Under the floor of a bale wagon, four of these carry the floor pan between the two side beams. Datum: the middle of the pan's underside, at the part's rear face.

- Side beams: webs with inner faces at 697 mm to each side; the part is welded to both.
- Pan: 3 mm steel sheet, welded on top.
- Below: a returning conveyor chain, 640 mm to each side, has its upper edge 97 mm under the pan.
- Ahead: screw heads and nuts stand under the pan, the nearest 80 mm from the rear face. A forklift's tines pass through openings in both webs, 18 to 72 mm under the pan; the nearest opening begins 50 mm from the rear face.
- Load: at worst the whole 1,000 kg bale, 9.8 kN, through two floor rails 210 mm to each side of the middle.
- Forage juice and washing water; 600 needed a year.

The load sits 487 mm in from each end, so the bending moment is 4.9 kN x 487 mm = 2.4 kN m. Height is the cheapest way to carry it, and the chain leaves 97 mm. I take 85 mm, which keeps 12 mm clear.

A channel with 40 mm flanges, folded from 3 mm S235, has a section modulus of about 12 cm³. That gives about 200 MPa against a yield of 235 MPa, without counting the pan welded on top. The flanges also end 10 mm short of the nearest fork opening, and well short of the nearest screws.

The blank is laser-cut to 1,394 mm, so the ends meet both webs and need no brackets. The open side lets powder reach every face but the top one, which lies against the pan, and water doesn't stay shut inside as it could in a box. After coating, a bead of sealant along both edges of the joint with the pan keeps the juice out of it.

CAD program (build123d, mm):

```python
"""Cross member."""

import math
from build123d import *

FRAME_T = 3
BEND_R = {1.5: 2, 2: 2.5, 3: 4, 4: 5, 6: 8, 8: 10, 10: 12}  # inside radius for each thickness
WEB_X = 700  # outer face of a side beam's web
CHEEK_X = WEB_X - FRAME_T  # inner face of a side beam's web: half the part's length
MEMBER_H = 85
MEMBER_W = 40
Z = Vector(0, 0, 1)


def outline(*corners):
    """A face through corners (u, v), or (u, v, radius) where the corner is round."""
    ends, edges = [], []
    for k, corner in enumerate(corners):
        at, before, after = (Vector(*c[:2]) for c in (corner, corners[k - 1], corners[(k + 1) % len(corners)]))
        if len(corner) == 2:
            ends.append((at, None, at))
            continue
        a, b = (before - at).normalized(), (after - at).normalized()
        half = math.radians(a.get_angle(b)) / 2
        leg = corner[2] / math.tan(half)
        ends.append((at + a * leg, at + (a + b).normalized() * (corner[2] / math.sin(half) - corner[2]), at + b * leg))
    for (first, middle, last), following in zip(ends, ends[1:] + ends[:1]):
        if middle is not None:
            edges.append(Edge.make_three_point_arc(first, middle, last))
        if (following[0] - last).length > 1e-6:
            edges.append(Edge.make_line(last, following[0]))
    return Face(Wire(edges))


def folded(corners, t):
    """The section of a folded sheet: corners lie on one face, and the metal lies to their left."""
    points = [Vector(*c) for c in corners]
    ways = [(b - a).normalized() for a, b in zip(points, points[1:])]
    near, far = [], []
    for at, a, b in zip(points, ways[:1] + ways, ways + ways[-1:]):
        across = at + Z.cross(a + b) * (t / (1 + a.dot(b)))
        turn = a.cross(b).Z
        radii = [(), ()] if abs(turn) < 1e-9 else [(BEND_R[t] + t * (turn > 0),), (BEND_R[t] + t * (turn < 0),)]
        near.append((at.X, at.Y, *radii[0]))
        far.append((across.X, across.Y, *radii[1]))
    return outline(*near, *far[::-1])


with BuildPart() as member:
    with BuildSketch(Plane.YZ):
        add(folded([(MEMBER_W, 0), (0, 0), (0, -MEMBER_H), (MEMBER_W, -MEMBER_H)], FRAME_T))
    extrude(amount=CHEEK_X, both=True)

result = member.part
```
